- Drives the hollow input of the reducer that turns a welding robot on its base.
- Datum: the input's flange face, with z upward along the axis.
- Input: flange 92 mm across, with a spigot 64 mm across and 5 mm high, and six M5 threads on an 80 mm circle.
- Motor pinion: 24 teeth, module 1.5, 20°, its axis 90 mm away. Its teeth run from z = −1 to 17. The ratio is 4:1.
- A fixed cable tube, 50 mm across, passes through the middle.
- The chamber is 160 mm across, and its roof is at z = 18.
- Peak torque 57 N m (three times the motor's 4.77 N m, times 4), reversing, at up to 1,200 rpm, in grease.
- 800 a year.

A 4:1 ratio on 24 teeth means 96 teeth, and 1.5 × 120 ÷ 2 = 90 mm confirms the centre distance. The gear is 147 mm over its tips and 16 mm wide, so the pinion overlaps it by 1 mm at each side and 2 mm remain under the roof.

At the peak a tooth carries 57 ÷ 0.072 = 790 N, which bends it with about 75 MPa. Wear matters more, so the gear is 16MnCr5, turned, hobbed and case hardened to 58 HRC. The bore is then ground to 64.02 mm, so that the spigot centres the teeth after hardening.

Six M5 screws clamp it to the flange. Their friction holds 6 × 12 kN × 0.15 × 0.04 m = 430 N m, and no key is needed. The heads sink 6 mm into counterbores, because above the gear they would strike the roof. The 64 mm bore clears the tube by 7 mm.

The part in build123d (millimetres):

```python
"""J1 centre gear."""

import math
from typing import NamedTuple
from build123d import *

def polar(r, angle):
    return r * math.cos(math.radians(angle)), r * math.sin(math.radians(angle))


def ring(d, count, start=0):
    return [polar(d / 2, start + 360 * k / count) for k in range(count)]


THREAD = {3: (0.5, 2.5, 3.4, 5.5, 2.5), 4: (0.7, 3.3, 4.5, 7, 3), 5: (0.8, 4.2, 5.5, 8.5, 4), 6: (1, 5, 6.6, 10, 5), 8: (1.25, 6.8, 9, 13, 6),
          10: (1.5, 8.5, 11, 16, 8), 12: (1.75, 10.2, 13.5, 18, 10), 14: (2, 12, 15.5, 21, 12), 16: (2, 14, 18, 24, 14)}


class Bolts(NamedTuple):
    """A set of screws. The plane is the tapped piece's face and looks toward the heads, which lie one grip above it."""
    size: int
    length: float
    grip: float
    points: list
    plane: Plane = Plane.XY
    through: float = 0  # thickness of a wall that is tapped right through

    def on(self, plane):
        return self._replace(plane=plane)

    @property
    def thread_depth(self):
        return self.through or self.length - self.grip + 2 * THREAD[self.size][0]

    @property
    def drill_depth(self):
        return self.through or self.thread_depth + 2 * THREAD[self.size][0]


J1_MODULE = 1.5
J1_TEETH = (24, 96)
BACKLASH = 0.06
J1_GEAR = dict(outside=[(73.5, 0), (73.5, 16)], inside=[(32.5, 0), (32.01, 0.5), (32.01, 16)], teeth=(0, 16))
GEAR_BOLTS = Bolts(5, 16, 10, ring(80, 6))
CUT = Mode.SUBTRACT


def outline(corners):
    """A face in XY through corners (x, y) or (x, y, radius)."""
    points, arcs = [Vector(*c[:2]) for c in corners], []
    for k, corner in enumerate(corners):
        p, r = points[k], corner[2] if len(corner) > 2 else 0
        a, b = (points[k - 1] - p).normalized(), (points[(k + 1) % len(points)] - p).normalized()
        half = math.radians(a.get_angle(b)) / 2
        arcs.append((p + a * (r / math.tan(half)), p + (a + b).normalized() * (r / math.sin(half) - r), p + b * (r / math.tan(half))) if r else (p,))
    edges = []
    for before, arc in zip(arcs[-1:] + arcs, arcs):
        if (arc[0] - before[-1]).length > 1e-6:
            edges.append(Edge.make_line(before[-1], arc[0]))
        if len(arc) == 3:
            edges.append(Edge.make_three_point_arc(*arc))
    face = Face(Wire(edges))
    return face if face.normal_at().Z > 0 else -face


def rods(plane, points, d, start, end):
    return [Solid.make_cylinder(d / 2, end - start, Plane(plane.from_local_coords((x, y, start)), plane.x_dir, plane.z_dir)) for x, y in points]


def clear(b, counterbore=0, depth=0):
    add(rods(b.plane, b.points, THREAD[b.size][2], 0, b.grip), mode=CUT)
    if counterbore:
        add(rods(b.plane, b.points, counterbore, b.grip, b.grip + depth), mode=CUT)


def turned(shape):
    """A turned body from its outside and its bore, both listed with z rising."""
    outside = shape["outside"]
    inside = shape.get("inside") or [(0, outside[0][1]), (0, outside[-1][1])]
    revolve(Plane.XZ * outline(outside + inside[::-1]), Axis.Z)


def toothed(module, teeth, start, end):
    """Cuts involute teeth of 20 degrees, the first on +x."""
    pitch = module * teeth / 2
    base, tip, root = pitch * math.cos(math.radians(20)), pitch + module + 0.2, pitch - 1.25 * module

    def half_gap(r):
        roll = lambda q: math.tan(math.acos(min(base / q, 1))) - math.acos(min(base / q, 1))
        return math.degrees((math.pi * module / 2 + BACKLASH) / (2 * pitch) + roll(r) - roll(pitch))

    left, right = ([polar(r, 180 / teeth + side * half_gap(r)) for r in (root, pitch, tip)] for side in (-1, 1))
    gap = Face(Wire([Edge.make_three_point_arc(*left), Edge.make_line(left[2], right[2]), Edge.make_three_point_arc(*right), Edge.make_line(right[0], left[0])]))
    add([Pos(0, 0, start) * Rot(0, 0, 360 * k / teeth) * Solid.extrude(gap, (0, 0, end - start)) for k in range(teeth)], mode=CUT)


with BuildPart() as part:
    turned(J1_GEAR)
    toothed(J1_MODULE, J1_TEETH[1], *J1_GEAR["teeth"])
    clear(GEAR_BOLTS, 10, 8)

result = part.part
```
